Outer cover of a transformer coil, 30,000 a year. It holds down the last turns and leads and insulates them from the core's outer legs.

Datum: the coil's axis, at the bottom of the windings. These measure 80 mm in x and 60.6 mm in y, with 19.3 mm corners, and are 42.1 mm high between two flanges. Lined core legs stand at y = ±31.5 mm, and at least 0.5 mm must remain there for packing.

On the -x side two sleeved leads, 2.2 mm thick, lie 1.2 mm off the winding's face by their centres. They start near half height and rise into the upper flange at y = ±22.5. On the +x side a 0.5 mm insulating sheet sticks out under the upper flange.

The voltage to the core is up to 28 V in service and 1,500 V in the test. Class 105 °C. Varnish must get through to the windings.

Tape suits a shape that is round at the corners and uneven on one side. It is wound on the winding machine straight after the last turns, pulls the leads down and lets varnish in at its edges and overlaps.

The thickness is 0.4 mm. That brings the sides to y = ±30.7 and leaves 0.8 mm for packing before the lined legs. The lining and packing share the insulation there.

On the -x side the tape lies close on the turns for the lowest 10 mm, then leans outward and stands 3 mm off by 18 mm height, because it passes over the two leads. This bulge is outside the core's windows, where there is room. At the top it is cut back round the leads and under the insulating sheet.

The part in CadQuery (millimetres):

```python
"""Wrap."""

from math import sqrt
import cadquery as cq

SHELF_TOP = 45.9
WRAP_T = 0.4
SECONDARY = (40, 30.3, 19.3)
COIL_Z, COIL_H = 1.5, 42.1
PAPER_T = 0.5
COVER_BACK, COVER_FRONT, COVER_W = 16, 43, 56
SECONDARY_H = COIL_H / 2 - PAPER_T
TENT = ((0, 0), (10, 0), (18, 3), (COIL_H, 3))  # height, and how far the leads lift the wrap; even in its upper half
RIDGE_ZS, RIDGE_R, RIDGE_H = (2.2, 5.4, 8.6), 1.5, 0.3
LEAD_R = 3  # inside the bend this leaves 1.4 diameters of the 1.54 mm wire, which its enamel bears
LEAD_STANDOFF, LEAD_SUNK = 1.2, 1.15  # from a winding's face and from the shelf's top
SLEEVING = 2.2  # outside
POLE_PITCH = 15
SLOT_Z = SHELF_TOP - LEAD_SUNK - COIL_Z
UPPER_Z, COVER_Z = SECONDARY_H + PAPER_T, COIL_H - PAPER_T


def outline(half_l, half_w, radius, tent=0, z=0):
    """One turn of the coil, lifted toward -x by tent."""
    front, back, side = half_l - radius, radius - half_l - tent, half_w - radius
    return (
        cq.Workplane(origin=(0, 0, z))
        .moveTo(half_l, -side)
        .lineTo(half_l, side)
        .tangentArcPoint((front, half_w), relative=False)
        .lineTo(back, half_w)
        .tangentArcPoint((back - radius, side), relative=False)
        .lineTo(back - radius, -side)
        .tangentArcPoint((back, -half_w), relative=False)
        .lineTo(front, -half_w)
        .tangentArcPoint((half_l, -side), relative=False)
        .close()
    )


def tented(grow):
    """The secondary's envelope, grown all round and lifted over the leads."""
    turns = [outline(*(size + grow for size in SECONDARY), tent, z).val() for z, tent in TENT]
    return cq.Workplane(obj=cq.Solid.makeLoft(turns, True))


def sleeve_room(side):
    """A secondary finish's sleeve, rising inside the wrap and bending out over its top edge."""
    half_l, half_w, radius = SECONDARY
    y = 1.5 * POLE_PITCH
    x = half_l - radius + sqrt((radius + LEAD_STANDOFF) ** 2 - (y - half_w + radius) ** 2)
    path = (
        cq.Workplane("XZ", origin=(-x, side * y, 0))
        .moveTo(0, UPPER_Z)
        .lineTo(0, SLOT_Z - LEAD_R)
        .tangentArcPoint((-LEAD_R, SLOT_Z), relative=False)
    )
    return cq.Workplane(origin=(-x, side * y, UPPER_Z)).circle(SLEEVING / 2).sweep(path)


wrap = tented(WRAP_T)

half_l, half_w, radius = (size + WRAP_T - RIDGE_R for size in SECONDARY)
turn = (half_l + RIDGE_H, half_w - RIDGE_H / 4, radius - RIDGE_H)
for z in RIDGE_ZS:  # creases in the tape
    ridge = (
        cq.Workplane("ZX", origin=(turn[0], turn[2] - turn[1], z))
        .circle(RIDGE_R)
        .sweep(outline(*turn, z=z))
    )
    wrap = wrap.union(ridge)

wrap = wrap.cut(tented(0))

# Room for the insulating sheet under the upper flange.
slot_cover = cq.Workplane(origin=(COVER_BACK, 0, COVER_Z)).box(
    COVER_FRONT - COVER_BACK, COVER_W, PAPER_T, centered=(False, True, False)
)
wrap = wrap.cut(slot_cover)

for side in (-1, 1):
    wrap = wrap.cut(sleeve_room(side))

result = wrap
```
